Behind the rear cover of an indexing table oil stands halfway up the opening, about 70 mm deep, and splashes above that; this piece seals the joint. The opening is 212 x 140 mm with 12 mm corners; the flat steel cover is 240 x 166 mm with 10 mm corners, on a machined pad slightly larger. From the common centre, M6 screws pass through at 113, 56.5 and 0 mm to each side, 76 mm above and below, and at 113 mm to each side, 25.3 mm above and below. The joint is opened now and then for service, once the oil is drained, and 200 tables are built yearly.

The oil calls for nitrile rubber, and a flat joint needs only a flat gasket, cut from sheet. I choose 1.5 mm, to be squeezed to about 1.25 under the screws. That 17% takes up small errors of pad and plate without pushing the rubber out.

The outline follows the cover and the inside follows the opening, so no edge hangs in the way when work is done through it. This leaves a band 14 mm wide at the sides and 13 at top and bottom. The fourteen screw holes are 6.6 mm, so the screws themselves hold the gasket in place while the cover goes on.

The model, in OpenSCAD:

```openscad
// Access gasket.

$fn = 96;

TROUGH_R = 70;
OPENING_W = 212;
OPENING_H = 2 * TROUGH_R;  // the opening's lower edge is level with the floor of the oil trough behind it
OPENING_R = 12;
ACCESS_W = 240;
ACCESS_H = 166;
ACCESS_R = 10;
GASKET_T = 1.5;
ACCESS_SCREW_X = ACCESS_W / 2 - 7;
ACCESS_SCREW_Z = ACCESS_H / 2 - 7;
ACCESS_SCREWS = concat(
    [for (x = [-2:2], z = [-1, 1]) [x * ACCESS_SCREW_X / 2, z * ACCESS_SCREW_Z]],
    [for (x = [-1, 1], z = [-1, 1]) [x * ACCESS_SCREW_X, z * ACCESS_SCREW_Z / 3]]
);
M6_CLEARANCE = 6.6;

module rounded_rectangle(w, h, r) {
    offset(r = r)
        square([w - 2 * r, h - 2 * r], center = true);
}

// The outline and screw holes that the access cover and its gasket share.
module access_outline() {
    difference() {
        rounded_rectangle(ACCESS_W, ACCESS_H, ACCESS_R);
        for (p = ACCESS_SCREWS)
            translate(p)
                circle(d = M6_CLEARANCE);
    }
}

module gasket() {
    linear_extrude(height = GASKET_T)
        difference() {
            access_outline();
            rounded_rectangle(OPENING_W, OPENING_H, OPENING_R);
        }
}

gasket();
```
